- The outer part of an extruder's barrel rests on a column on the cabinet's thin deck. This part lies under the deck and takes the column's load into the frame.
- Datum: the column's axis and the underside of the deck sheet.
- The column's round foot is 68 mm across. Its two M6 screws sit 26 mm to the left and right of the axis and reach 10 mm below the deck sheet.
- The only frame member near is a 40 mm square tube of 304, with a 3 mm wall and corners rounded to 4 mm, that runs from front to back. Its right side is 34 mm left of the axis, and its top touches the deck.
- Load: at worst the whole barrel with screws and die, 740 N downward. As the barrel heats and cools it slides on the column, 97 mm above this part, and drags it sideways with up to 150 N.
- Water may drip here.
- 12 a year.

The deck sheet would bend under 740 N, and the frame lies on one side of the column only. So this is a short bracket: a flat plate of 304, 84 × 100 × 8, laser-cut, tapped and welded by its left edge to the tube, with its top level with the tube's.

At the weld the weight gives 740 N × 34 mm = 25 Nm, and the barrel's drag adds 150 N × 97 mm = 15 Nm. Over 100 × 8² / 6 = 1067 mm³ that is 37 MPa in the plate, which is low for 304.

The tube's wall is only 3 mm thick and bears more. About half of the 40 Nm goes up from the weld and half down, and 20 Nm over 100 × 3² / 6 = 150 mm³ is 133 MPa. 304 yields at about 210 MPa, so the wall holds.

The tube's round corner leaves a groove along the upper 4 mm of the plate's edge. It is filled with weld and ground flush for the deck, and a fillet runs along the edge below, so that the full 8 mm bears.

The 8 mm also makes the thread. The M6 screws engage over the full thickness, and their ends show 2 mm below. That saves nuts that would have to be held from inside the cabinet.

The plate reaches 50 mm past the axis to the right, front and rear, 16 mm more than the foot.

The model, in build123d:

```python
"""Support pad."""

from build123d import *

LENGTH = 2400
BULKHEAD_X = 955
SKIN = 2
TUBE = 40
HALF = TUBE / 2
POST_X = (SKIN + HALF, BULKHEAD_X + SKIN + HALF, 1686, LENGTH - SKIN - HALF)
PAD_T = 8
SUPPORT_PAD = 100
SUPPORT_X = 76
FOOT_SCREWS = [(-26, 0), (26, 0)]
PITCH = {3: 0.5, 4: 0.7, 5: 0.8, 6: 1, 8: 1.25, 10: 1.5, 12: 1.75, 20: 2.5}
M3, M4, M5, M6, M8, M10, M12, M20 = PITCH.items()
CUT, ORIGIN = Mode.SUBTRACT, ((0, 0),)


def block(x0, x1, y0, y1, z0, z1, mode=Mode.ADD):
    with Locations(((x0 + x1) / 2, (y0 + y1) / 2, (z0 + z1) / 2)):
        Box(abs(x1 - x0), abs(y1 - y0), abs(z1 - z0), mode=mode)


def rod(diameter, start, end, axis="Z", at=ORIGIN, mode=Mode.ADD):
    middle = (start + end) / 2
    with Locations(*[{"X": (middle, u, v), "Y": (u, middle, v), "Z": (u, v, middle)}[axis] for u, v in at]):
        Cylinder(diameter / 2, abs(end - start), rotation={"X": (0, 90, 0), "Y": (90, 0, 0), "Z": (0, 0, 0)}[axis], mode=mode)


def hole(diameter, start, end, axis="Z", at=ORIGIN):
    rod(diameter, start, end, axis, at, CUT)


with BuildPart() as part:
    block(POST_X[0] + HALF - SUPPORT_X, SUPPORT_PAD / 2, -SUPPORT_PAD / 2, SUPPORT_PAD / 2, -PAD_T, 0)
    hole(M6[0], -PAD_T, 0, at=FOOT_SCREWS)

result = part.part
```
